This handle turns a transformer's voltage selector by hand, 32° each way, against at most 2.2 N m. Heights are from the top of the fixed dial under it.

- Spindle: 12 mm, ends at 28.3, with a 4 mm cross hole at 20.3.
- Round the spindle, a seal neck 15 across stands 5 high. Rain must not run into it.
- Two screw heads, 4 high, sit on the dial at radius 19.
- Lock screw at radius 27: an 8 mm collar up to 23.3, then M6 up to 50. It must lift exactly 6 and stop in the handle.
- Opposite, also at radius 27, a 5 mm stop peg reaches from -4 to 24, held by the handle.

Outdoors, 1,200 a year.

Spindle seat, lock thread and peg hole must agree with the dial, so I mill them in one set-up from 6061-T6 bar, which can stay bare outdoors. 2.2 N m needs 67 N at the tip of a 66 mm handle, which is easy by hand.

The arm is 20 wide and 34 high. A 19 mm hub lifts it 13 and stands clear of the screw heads. The hub is hollowed to 16 across and 5.5 deep, and this skirt hangs round the seal neck with 0.5 to spare and sheds the rain. The spindle's seat is 30 deep, with a 4 mm cross hole for its pin.

The lock screw's collar slides in an 8.1 bore, 16 long, which takes the side load. Above it are 9 mm of M6 thread. The bore ends 6 above the collar's shoulder, which is the stop. The peg's hole is reamed 0.02 under size.

CAD program (FreeCAD, mm):

```python
"""Tap handle. Its hub is hollowed to a skirt, which keeps the rain off the gland.
Origin under the hub, 0.3 above the top of the dial."""

import FreeCAD as App
import Part
from FreeCAD import Vector

CLEAR = {5: 5.5, 6: 6.6, 8: 9, 10: 11, 12: 13.5, 16: 17.5}
DRILL_POINT = 0.3
DOWEL_GRIP = 0.02  # a dowel's hole is reamed this much under size
COVER_Z = 1068
HANDLE_L, HANDLE_W, HANDLE_H, HANDLE_HUB_D, HANDLE_HUB_H, HANDLE_CORNER_R, HANDLE_CHAMFER = 66, 20, 34, 19, 13, 2, 1
DIAL_T = 5
LOCK_R = 27
PEG_D = 5
LOCK_GUIDE_D = 8.1
LOCK_GUIDE_L = 16
LOCK_THREAD_L = 9
PEG_DEPTH = 13
BOSS_UP = 5
BOSS_DOWN = 23
SPINDLE_D = 12
CROSS_PIN_D = 4
SPINDLE_SEAT_L = 30
GLAND_NECK_D = 15
GLAND_NECK_H = 5
SKIRT_GAP = 0.5
DIAL_Z = COVER_Z + BOSS_UP
HANDLE_Z = DIAL_Z + DIAL_T + 0.3
BOSS_Z = COVER_Z - BOSS_DOWN
ROTOR_TOP = BOSS_Z - 0.5
CROSS_PIN_ZS = (ROTOR_TOP - 10, HANDLE_Z + 20)


def drilled(d, depth):
    """The room of a blind hole under the origin, with the drill's point."""
    point = DRILL_POINT * d
    bore = Part.makeCylinder(d / 2, depth, Vector(0, 0, -depth))
    return bore.fuse(Part.makeCone(0, d / 2, point, Vector(0, 0, -depth - point)))


seat, for_peg = drilled(SPINDLE_D, SPINDLE_SEAT_L), drilled(PEG_D - DOWEL_GRIP, PEG_DEPTH)
upward = App.Rotation(Vector(1, 0, 0), 180)
seat.Placement = App.Placement(Vector(0, 0, 0), upward)
for_peg.Placement = App.Placement(Vector(0, LOCK_R, HANDLE_HUB_H), upward)

top = HANDLE_HUB_H + HANDLE_H
part = Part.makeBox(HANDLE_W, HANDLE_L, HANDLE_H, Vector(-HANDLE_W / 2, -HANDLE_L / 2, HANDLE_HUB_H))
part = part.makeFillet(
    HANDLE_CORNER_R, [e for e in part.Edges if abs(e.CenterOfMass.z - HANDLE_HUB_H - HANDLE_H / 2) < 0.01]
)
part = part.makeChamfer(HANDLE_CHAMFER, [e for e in part.Edges if e.CenterOfMass.z > top - 0.01])
part = part.fuse(Part.makeCylinder(HANDLE_HUB_D / 2, HANDLE_HUB_H)).removeSplitter()
part = part.cut(Part.makeCylinder(GLAND_NECK_D / 2 + SKIRT_GAP, GLAND_NECK_H + SKIRT_GAP))
part = part.cut(seat)

cross_pin_z = CROSS_PIN_ZS[1] - HANDLE_Z
part = part.cut(
    Part.makeCylinder(CROSS_PIN_D / 2, 2 * HANDLE_W, Vector(-HANDLE_W, 0, cross_pin_z), Vector(1, 0, 0))
)

lock_clear_l = HANDLE_H - LOCK_GUIDE_L - LOCK_THREAD_L
part = part.cut(Part.makeCylinder(3, HANDLE_H, Vector(0, -LOCK_R, HANDLE_HUB_H)))
part = part.cut(Part.makeCylinder(CLEAR[6] / 2, lock_clear_l, Vector(0, -LOCK_R, top - lock_clear_l)))
part = part.cut(Part.makeCylinder(LOCK_GUIDE_D / 2, LOCK_GUIDE_L, Vector(0, -LOCK_R, HANDLE_HUB_H)))
part = part.cut(for_peg)

result = part
Part.show(result)
```
